Wanted: the setting screw for a drilling head's clamp. The clamp lifts a wedge gib by a 6° ramp, so sliding the gib lengthwise sets its height. The screw moves it 6 mm each way from its middle setting and holds it there.

Datum: the saddle's right side face, with distances inward along the screw's axis.

- Saddle wall: 0 to 35 mm, threaded M10 right through. A 5 mm high lock nut goes on its outer face.
- Gib, in the middle setting: its end face is at 45. A pocket 6 mm wide lies from 51 to 57, and a slot 8 mm wide leads to it from the end face. Across the axis the pocket is 18 mm long, with round ends, and centred on it. Both are open below. Their roof is 9.5 mm above the axis when clamped.
- On release the gib drops 3 mm, and the screw must not hinder it.

The 22 kN clamp force pushes outward along the ramp with at most 22 x tan 6° = 2.3 kN. The fitter works from outside, among chips and coolant. 120 a year.

The screw has to push and pull the gib lengthwise yet leave it free to drop. A collar in the gib's pocket does both. It is 5.9 mm thick in the 6 mm pocket, so there is little lost motion. At 12 mm across it still has 0.5 mm above it when the gib has dropped 3 mm.

A 7.5 mm neck leads out through the gib's 8 mm slot. Under 2.3 kN it is pressed with 2300/44 = 52 N/mm², which free-cutting steel bears easily. The neck ends 1 mm outside the gib, and the M10 thread begins there.

The collar can't pass the M10 hole, so the screw is fitted from the gib's side. The screwdriver slot is therefore in the outer end. With 70 mm of length, that slot still stands clear of the lock nut when the gib is fully in.

One turn, 1.5 mm, changes the gib's height by 0.16 mm. The part is turned and blackened.

CAD program (CadQuery, mm):

```python
"""Gib screw. z = 0 is the inner wall of the gib's pocket, 57 mm inside the saddle's side face in the middle setting; z points outward."""

import cadquery as cq

RUN = 0.05
GIB_SCREW_L = 70
GIB_COLLAR = (12, 6)

screw = (
    cq.Workplane("XZ")
    .moveTo(0, RUN)
    .lineTo(GIB_COLLAR[0] / 2, RUN)
    .lineTo(GIB_COLLAR[0] / 2, GIB_COLLAR[1] - RUN)
    .lineTo(7.5 / 2, GIB_COLLAR[1] - RUN)
    .lineTo(7.5 / 2, 13)
    .lineTo(10 / 2, 13)
    .lineTo(10 / 2, GIB_SCREW_L)
    .lineTo(0, GIB_SCREW_L)
    .close()
    .revolve(360, (0, 0, 0), (0, 1, 0))
    .faces("<Z or >Z")
    .edges("%CIRCLE")
    .chamfer(0.5)
)

# screwdriver slot
slot = cq.Workplane("XY", origin=(0, 0, GIB_SCREW_L - 2)).rect(12, 2).extrude(2)

result = screw.cut(slot)
```
